The front shell of an outdoor camera's head swings in a fork and carries the optics. Take x along the tilt axis, y up, z forward. The fork's cheeks stand at x ±36.5 with 18.3 mm seats, 4 mm deep left and 2.5 right; ribs in the left cheek must stop it at level and 90° down. A motor's flange lies at x 31.4, with M3 holes at y ±15.5, z −7; its 5 mm shaft has a 2.5 mm cord seal. Wires leave on the left in a 10.4 mm grommet. The rear shell meets it at z −12, and its posts reach in to z 6, with 2.9 mm screws at (±20, ±31.8). A lamp board's front lies at z 37.5, screwed at (0, 25) and (±11.5, −14). Before it sit two reflectors, each of three joined 11.9 mm cups, at (±20.9, ±10.7) and (±22.3, 0), a 17 mm lens glass, a 14.6 mm sensor dome at (0, −22.3), a 4.6 mm sensor glass at (−15.4, −24.4), a microphone's 6 mm membrane at (13.1, −24.4) and two 1 mm panes. Status lamps shine through at (±13.1, 20.6). Expect rain and 50 N sideways.

Black ASA, injection moulded, with a slide at each side for the trunnions. The shell is 3 mm thick.

A sideways push spreads the fork, so the trunnions use nearly all of their seats: they end at x −40.2 and +38.7, which puts 3.7 and 2.2 mm inside. They are 18 mm across, with 0.3 mm of play. One 9.6 mm bore serves both: on the right it squeezes the shaft's cord by 8%, light enough to turn; on the left it grips the grommet, then flares for the wires. A quarter-ring dog beyond the left trunnion meets the fork's ribs.

The face has a recess 2 mm deep, so both panes lie flush. Behind it a 2 mm bulkhead has 12.1 mm holes for the reflectors. A raised ring frames the lens, and a 16.9 mm bore round the dome makes room for an O-ring. The rear shell's screws get ribbed bosses with 16 mm pilot holes.

The model, in FreeCAD:

```python
"""Head front."""

from math import atan2, cos, degrees, hypot, radians, sin, tan
import FreeCAD as App
import Part
from FreeCAD import Vector


def around(r, count, start=0):
    return [(r * cos(radians(start + k * 360 / count)), r * sin(radians(start + k * 360 / count))) for k in range(count)]


DRAFT = 0.6
LEAN = tan(radians(DRAFT))
SMALL, MEDIUM = 2.2, 2.9  # tapping screws
PILOT = {SMALL: 1.75, MEDIUM: 2.35}
BOSS = {SMALL: 4.5, MEDIUM: 6}
TILT = 90
MOTOR_OFFSET = 7
MOTOR_EARS = 31
TRUNNION_D = 18
TRUNNION_BORE = 9.6
TRUNNION_END = 38.7
DOG_END = 43
LEFT_END, LEFT_MOUTH = 40.2, 13  # the left trunnion is longer, to stay in its seat when a push spreads the fork, and flared for the harness
BALL_R, FLAT_X, SPLIT_Z, FACE_Z, HEAD_WALL = 47, 35.6, -12, 46, 3
SPLIT_R = (BALL_R**2 - SPLIT_Z**2) ** 0.5
SNOUT_ROWS = [(24, 36, 37.5, 2.1), (32, 33.4, 34.4, 2.25), (39, 32.2, 32.9, 2.32), (FACE_Z, 31.7, 32.4, 2.36)]  # z, half width, half height, fullness
PLATE_EDGE = [(0, 30.8), (11.8, 29.2), (21.7, 23.6), (28, 14.1), (30.1, 0), (28.9, -11), (25.5, -17.7), (19, -20.9), (12, -19.8), (6, -15.8), (0, -14.2)]
GLAZING_T, CHIN_Z, BULKHEAD_Z = 1, 44.8, 42
SEAT_Z = FACE_Z - 2 * GLAZING_T
RING_D = 21
RING_BORE = 15.5
LENS_GLASS_D = 17
CUPS = [(20.9, 10.7), (22.3, 0), (20.9, -10.7)]
CUP_D = 9.8
LAMPS = [(s * x, y) for s in (-1, 1) for x, y in CUPS]
CUP_GATE = (CUPS[0][0], CUPS[0][1] + (CUP_D + 2.1) / 2)  # on the reflector's rim
STATUS, STATUS_D = [(-13.1, 20.6), (13.1, 20.6)], 2.6
PIR_AT = (0, -22.3)
PIR_D = 14.6
PIR_SEAT, PIR_GLAND, PIR_GLAND_D = BULKHEAD_Z - 0.9, 1.9, 16.9  # for an O-ring 14.5 x 1.5
EYE_AT, EYE_D, MIC_AT, MIC_D, MIC_PITCH = (-15.4, -24.4), 4.6, (15.4, -24.4), 1.1, 2.3
MIC_PORT = (MIC_AT[0] - MIC_PITCH, MIC_AT[1])
LED_Z = 37.5
LED_SCREWS = [(0, 25), (-11.5, -14), (11.5, -14)]
TILT_MOTOR_X, TILT_EARS = 31.4, [(s * MOTOR_EARS / 2, -MOTOR_OFFSET) for s in (-1, 1)]
SUNK_X = TILT_MOTOR_X + 3
HEAD_SCREWS = [(x, y) for x in (-20, 20) for y in (-31.8, 31.8)]
HEAD_SCREW_Z = 6
CENTRE = [(0, 0)]
UP = Vector(0, 0, 1)
XY = App.Placement()
YZ = App.Placement(Vector(), App.Rotation(Vector(1, 1, 1), 120))  # x along Y, y along Z, z along X


def placed(solid, points, plane=XY):
    """Copies of a solid at points of a plane."""
    copies = []
    for x, y in points:
        copy = solid.translated(Vector(x, y, 0))
        copy.Placement = plane * copy.Placement
        copies.append(copy)
    return copies


def rod(d, z0, z1, points=CENTRE, plane=XY):
    return placed(Part.makeCylinder(d / 2, abs(z1 - z0), Vector(0, 0, min(z0, z1))), points, plane)


def cone(d0, d1, z0, z1, points=CENTRE, plane=XY):
    solid = Part.makeCone(d0 / 2, d1 / 2, abs(z1 - z0), Vector(0, 0, z0), Vector(0, 0, z1 - z0))
    return placed(solid, points, plane)


def boss(d, tip, root, points=CENTRE):
    """A drafted boss or cored well, d across at its tip."""
    return cone(d, d + 2 * LEAN * abs(root - tip), tip, root, points)


def pilot(screw, mouth, floor, points):
    return cone(PILOT[screw], PILOT[screw] - 2 * LEAN * abs(floor - mouth), mouth, floor, points)


def drafted_box(w, l, z0, z1):
    """A box, w by l at z0, that narrows by its draft toward z1."""
    h = abs(z1 - z0)
    x, y, d = w / 2, l / 2, LEAN * h
    box = Part.makeWedge(-x, 0, -y, d - y, d - x, x, h, y, y - d, x - d)
    return box.rotated(Vector(), Vector(1, 0, 0), 90 if z1 > z0 else -90).translated(Vector(0, 0, z0))


def rib(w, l, top, bottom):
    """A rib that narrows by its draft toward the bottom."""
    return drafted_box(w, l, top, bottom)


def closed_spline(points, z):
    curve = Part.BSplineCurve()
    curve.interpolate(Points=[Vector(x, y, z) for x, y in points], PeriodicFlag=True)
    return Part.Wire([curve.toShape()])


def superellipse(a, b, n, z):
    turn = [radians(k * 15) for k in range(24)]
    points = [(cos(t) * (r := (abs(cos(t) / a) ** n + abs(sin(t) / b) ** n) ** (-1 / n)), sin(t) * r) for t in turn]
    return closed_spline(points, z)


def face_outline(grow=1):
    points = PLATE_EDGE + [(-x, y) for x, y in PLATE_EDGE[-2:0:-1]]
    return [(x * grow, y * grow) for x, y in points[::-1]]


def front_form(inset=0):
    nose_z = 39.5 - inset / 2
    foot = Vector(inset - SPLIT_R, 0, SPLIT_Z)
    shoulder = Vector(inset - SPLIT_R + 0.3, 0, 7)
    crown = Vector(inset - 28, 0, nose_z)
    top, bottom = Vector(0, 0, nose_z), Vector(0, 0, SPLIT_Z)

    # the arc leaves the skirt at a tangent
    chord = crown - shoulder
    bisector = (shoulder - foot).normalize() + Vector(chord).normalize()
    middle = shoulder + bisector * (chord.Length**2 / (2 * bisector.dot(chord)))
    profile = [
        Part.LineSegment(foot, shoulder),
        Part.Arc(shoulder, middle, crown),
        Part.LineSegment(crown, top),
        Part.LineSegment(top, bottom),
        Part.LineSegment(bottom, foot),
    ]
    ball = Part.Face(Part.Wire([g.toShape() for g in profile])).revolve(Vector(), UP, 360)

    rows = [superellipse(a - inset, b - inset, n, z) for z, a, b, n in SNOUT_ROWS]
    snout = Part.makeLoft(rows, True, False, False, 8)
    flats = drafted_box(2 * (FLAT_X - inset), 3 * BALL_R, SPLIT_Z, BULKHEAD_Z if inset else FACE_Z)
    return ball.fuse(snout).common(flats)


# the room, less the bosses and ribs that stand in it
room = front_form(HEAD_WALL).cut(boss(BOSS[MEDIUM], HEAD_SCREW_Z, FACE_Z, HEAD_SCREWS))
for x, y in HEAD_SCREWS:
    room = room.cut(
        rib(6, 2, FACE_Z - 12, HEAD_SCREW_Z + 1)
        .translated(Vector(hypot(x, y) + 5, 0, 0))
        .rotated(Vector(), UP, degrees(atan2(y, x)))
    )
for y, z in TILT_EARS:
    room = room.cut(rib(6, 8, FACE_Z, SPLIT_Z).translated(Vector(TILT_MOTOR_X + 3 - LEAN * (FACE_Z - z), y, 0)))
room = room.cut(boss(BOSS[SMALL], LED_Z, FACE_Z, LED_SCREWS))

front = (
    front_form()
    .cut(room)
    .cut(pilot(MEDIUM, HEAD_SCREW_Z, HEAD_SCREW_Z + 16, HEAD_SCREWS))
    .cut(pilot(SMALL, LED_Z, LED_Z + 5.4, LED_SCREWS))
)

plate = Part.Face(closed_spline(face_outline(1.005), SEAT_Z)).extrude(Vector(0, 0, FACE_Z - SEAT_Z))
chin_edge = [(6.5, 9), (8, 1.8), (12.6, -8), (16, -12)]
chin_points = [
    Vector(PIR_AT[0] + x, PIR_AT[1] + y, CHIN_Z) for x, y in chin_edge + [(-x, y) for x, y in chin_edge[::-1]]
]
chin = Part.Face(Part.makePolygon(chin_points + chin_points[:1])).extrude(Vector(0, 0, FACE_Z - CHIN_Z))
front = front.cut(plate).cut(chin)

front = (
    front.fuse(cone(RING_D, RING_D - 0.2, SEAT_Z, FACE_Z + 0.4))
    .cut(cone(RING_BORE, RING_D - 2, SEAT_Z + 0.8, FACE_Z + 0.4))
    .cut(rod(RING_BORE, BULKHEAD_Z, FACE_Z))
    .cut(rod(LENS_GLASS_D + 0.4, BULKHEAD_Z, SEAT_Z))
    .cut(rod(CUP_D + 2.3, BULKHEAD_Z, SEAT_Z, LAMPS))
)

# pockets for the reflectors' gate marks
gate = Part.makeBox(2.6, 1.6, SEAT_Z - BULKHEAD_Z, Vector(-1.3, -0.8, BULKHEAD_Z))
gate = gate.makeFillet(0.5, [e for e in gate.Edges if e.BoundBox.ZLength > 1])
gates = placed(gate, [CUP_GATE, (-CUP_GATE[0], -CUP_GATE[1])])
front = front.cut(gates).cut(rod(STATUS_D, BULKHEAD_Z, SEAT_Z, STATUS))

front = (
    front.fuse(rod(PIR_GLAND_D + 2.2, PIR_SEAT, BULKHEAD_Z, [PIR_AT]))
    .cut(rod(PIR_GLAND_D, LED_Z - 3, PIR_SEAT + PIR_GLAND, [PIR_AT]))
    .cut(rod(PIR_D + 0.3, BULKHEAD_Z, FACE_Z, [PIR_AT]))
    .cut(rod(EYE_D - 1, BULKHEAD_Z, FACE_Z, [EYE_AT]))
    .cut(rod(EYE_D + 0.2, FACE_Z - 1.5, FACE_Z, [EYE_AT]))
)

mic_holes = [(MIC_AT[0] + x, MIC_AT[1] + y) for x, y in CENTRE + around(MIC_PITCH, 4, 180)[1:]]
front = front.cut(rod(MIC_D, FACE_Z - 1.5, FACE_Z, mic_holes))
front = front.cut(rod(MIC_D, BULKHEAD_Z, FACE_Z, [MIC_PORT]))  # only this hole goes through, under the membrane

# the stop's dog swings below the harness
dog_gap = Part.makeCylinder(TRUNNION_D / 2 + 1, DOG_END - LEFT_END, Vector(0, 0, -DOG_END), UP, 180 + TILT)
dog_gap = dog_gap.rotated(Vector(), UP, 270 - TILT)
left_trunnion = rod(TRUNNION_D, 1 - FLAT_X, -DOG_END, plane=YZ)[0].cut(placed(dog_gap, CENTRE, YZ))
front = (
    front.fuse(rod(TRUNNION_D, FLAT_X - 1, TRUNNION_END, plane=YZ))
    .fuse(left_trunnion)
    .cut(rod(TRUNNION_BORE, -DOG_END, DOG_END, plane=YZ))
    .cut(cone(TRUNNION_BORE, LEFT_MOUTH, -TRUNNION_END, -DOG_END, plane=YZ))
)

# for M3 countersunk screws
front = (
    front.cut(rod(3.2, TILT_MOTOR_X - 1, FLAT_X, TILT_EARS, YZ))
    .cut(cone(3.2, 7, SUNK_X - 1.75, SUNK_X + 0.15, TILT_EARS, YZ))
    .cut(rod(7, SUNK_X + 0.15, FLAT_X, TILT_EARS, YZ))
)

result = front.removeSplitter()
Part.show(result)
```
